Beside its bristles, the roller of a robot vacuum cleaner carries two soft strips that flick crumbs toward the suction inlet. Radii are measured from the roller's axis.

- The strip slides endwise into a T-slot in the drum. The slot is 3.6 mm wide from radius 6.9 to 8.6, and its neck is 1.6 mm wide out to the drum's surface at radius 11.
- End caps close the slot 141 mm apart.
- The axis runs 20 mm above a hard floor. The strip should just miss that floor, so that it does not rub, but strike carpet pile.
- The housing round the roller has a radius of 21.7 mm.
- Speed is 1,200 rpm. A jam can put 0.2 N m on one strip, about 10 N at its tip; it should bend and recover.
- 120,000 a year.

Bending out of the way of a jam and springing back asks for a rubbery material. TPE does this and can be extruded, which suits a strip of constant section; it is cut to 140.8 mm so that it fits between the caps with 0.1 mm at each end.

The foot is 3.4 mm wide and 1.5 mm thick, with a 1.4 mm neck. This leaves 0.1 mm on each face of the slot, enough to slide the strip in by hand.

The tip is drawn at radius 19.7 mm. At speed the strip is thrown outward by the slot's 0.1 mm of play, so the tip runs at 19.8 mm: 0.2 mm above a hard floor, and 1.9 mm inside the housing. From radius 12 outward the strip thins from 1.4 to 0.8 mm, so a push at the tip bends it almost evenly from the drum out to about radius 16. The bend is still slightly sharpest at the drum, but less concentrated there than in a strip of even thickness.

The part in CadQuery (millimetres):

```python
"""Roller blade."""

import cadquery as cq

WALL = 2.0
ROLLER_R = 20
ROLLER_L = 145
CORE_R = 11


def tee(play, tip, tip_width):
    """Section of a strip that slides into a T-slot of the roller."""
    half = [(7 - play, 1.7 + play), (8.5 + play, 1.7 + play), (8.5 + play, 0.7 + play), (CORE_R + 1, 0.7 + play), (tip, tip_width / 2)]
    return half + [(r, -w) for r, w in half[::-1]]


def make_roller_blade():
    return (
        cq.Workplane("XY", origin=(0, 0, WALL + 0.1))
        .polyline(tee(0, ROLLER_R - 0.3, 0.8))
        .close()
        .extrude(ROLLER_L - 2 * (WALL + 0.1))
    )


result = make_roller_blade()
```
